- Lets air through a small pump one way only: in through one port, out through another.
- It is clamped between two aluminium blocks, 30 mm square. Datum: their common axis and joint face.
- Ports are 2.4 mm in diameter. The inlet's seat is in the upper block at (0, 6), the outlet's in the lower at (0, −6). Opposite each seat is a pocket 6.6 mm wide, 8.6 mm long (x = −5.3 to 3.3) and 1 mm deep.
- The lower block has a recess 13.4 × 23.4 mm, centred on (−1, 0) and 0.75 mm deep. In its floor a D-shaped groove, 1.5 mm wide and 0.6 mm deep, runs round each port. Its middle lies 4.65 mm from the port's axis, but 6.65 mm on the D's flat side, toward −x.
- Clamping screws leave 18 × 26 mm free.
- 83 strokes a second, 4.5 L/min, up to 0.73 bar across a closed port. Dry, warm air.
- No air may pass between the ports or to the outside, and the part must not go in the wrong way round.

Both valves lie in one plane, so a single moulded sheet can hold them, 12.8 × 22.8 mm without its tab and 0.8 mm thick. Each flap is a tongue with a 4.6 mm round end, cut free by a 1 mm slit and hinged on one side. It overlaps its port by 1.1 mm all round. A closed port loads it with 0.073 × 4.5 = 0.33 N, which 0.8 mm of rubber bridges easily.

For the seal, a bead 0.8 mm wide and 0.9 mm high runs round each flap. Bead and sheet measure 1.7 mm together and the blocks leave 1.35 mm, so the rubber is squeezed by 0.35 mm, about 21 %. The groove is wider than the bead and gives the rubber somewhere to go.

The beads follow the D shape, so with its beads down the sheet drops in only one way. Turned over, a sheet with plain edges would still lie flat in the recess, its beads 0.95 mm above the joint face, and the empty grooves under them would leave room for the screws to draw the blocks together. So the sheet has a tab 3 mm wide and 2 mm long on its +x edge at y = 6. Any other way round, the tab lies on the joint face and the sheet can't drop in.

The tab needs a notch in the recess's edge, which is asked of the lower block's designer: 3.6 mm wide, as deep as the recess, out to x = 7.7, with corners of 1.3 mm radius. That gives 0.3 mm of play all round and stays within the 9 mm that the screws leave free on that side. Without the notch the sheet fits no way round.

EPDM bears constant flexing in warm, dry air. All beads and slits lie in one mould half, under a flat plate.

The part in CadQuery (millimetres):

```python
"""Flap sheet. z = 0 is its underside, on the recess's floor, 0.75 mm below the joint face; the beads point down."""

import cadquery as cq

FLAP_T = 0.8
FLAP_Y = 6
FLAP_W = 4.6
FLAP_SLIT = 1
FLAP_ROOT = 4
FLAP_BEAD_W, FLAP_BEAD_H, FLAP_BEAD_R = 0.8, 0.9, 0.35  # a bead seals round each flap; squeezed 0.35, 12 to 28 % at the mould's tolerance
FLAP_LAND = 0.6
FLAP_GROOVE_W = 1.5
FLAP_CORNER_R = 1
FLAP_TAB_W, FLAP_TAB_L = 3, 2  # fits a notch in the recess, so that the sheet can't go in turned over
FLAP_ROOM_W = FLAP_W + 2 * FLAP_SLIT
FLAP_ROOM_X, FLAP_ROOM_L = -FLAP_ROOT / 4, FLAP_ROOM_W + FLAP_ROOT / 2
FLAP_BEAD = FLAP_LAND + FLAP_GROOVE_W / 2  # from a flap's room to the middle of its bead


def flap_sheet_outline():
    more = FLAP_LAND + FLAP_GROOVE_W
    outline = (
        cq.Workplane("XY")
        .center(FLAP_ROOM_X, 0)
        .rect(FLAP_ROOM_L + 2 * more, FLAP_ROOM_W + 2 * (FLAP_Y + more))
        .extrude(FLAP_T)
        .edges("|Z")
        .fillet(FLAP_CORNER_R + more)
    )
    tab = (  # half of it inside the edge
        cq.Workplane("XY")
        .center(FLAP_ROOM_X + FLAP_ROOM_L / 2 + more, FLAP_Y)
        .rect(2 * FLAP_TAB_L, FLAP_TAB_W)
        .extrude(FLAP_T)
        .edges("|Z")
        .fillet(FLAP_CORNER_R)
    )
    return outline.union(tab)


def flap_d(y, r, length, height):
    """A D with its round end towards +x and its straight part from x = -length to 0."""
    return (
        cq.Workplane("XY")
        .moveTo(-length, y - r)
        .lineTo(0, y - r)
        .threePointArc((r, y), (0, y + r))
        .lineTo(-length, y + r)
        .close()
        .extrude(height)
    )


def flap_surround(y, more):
    """A D that lies so far outside a flap's room; with the beads down, it keeps the sheet from going in turned half round."""
    r = FLAP_ROOM_W / 2 + more
    return (
        flap_d(y, r, r - 2 * FLAP_ROOM_X, -FLAP_BEAD_H)
        .edges("|Z")
        .edges("<X")
        .fillet(FLAP_CORNER_R + more)
    )


sheet = flap_sheet_outline()
for y in (FLAP_Y, -FLAP_Y):
    flap = flap_d(y, FLAP_W / 2, FLAP_ROOT, FLAP_T)
    slit = flap_d(y, FLAP_ROOM_W / 2, FLAP_ROOT, FLAP_T).cut(flap)
    bead = flap_surround(y, FLAP_BEAD + FLAP_BEAD_W / 2).cut(
        flap_surround(y, FLAP_BEAD - FLAP_BEAD_W / 2)
    )
    sheet = sheet.cut(slit).union(bead)

result = sheet.faces("<Z").edges().fillet(FLAP_BEAD_R)
```
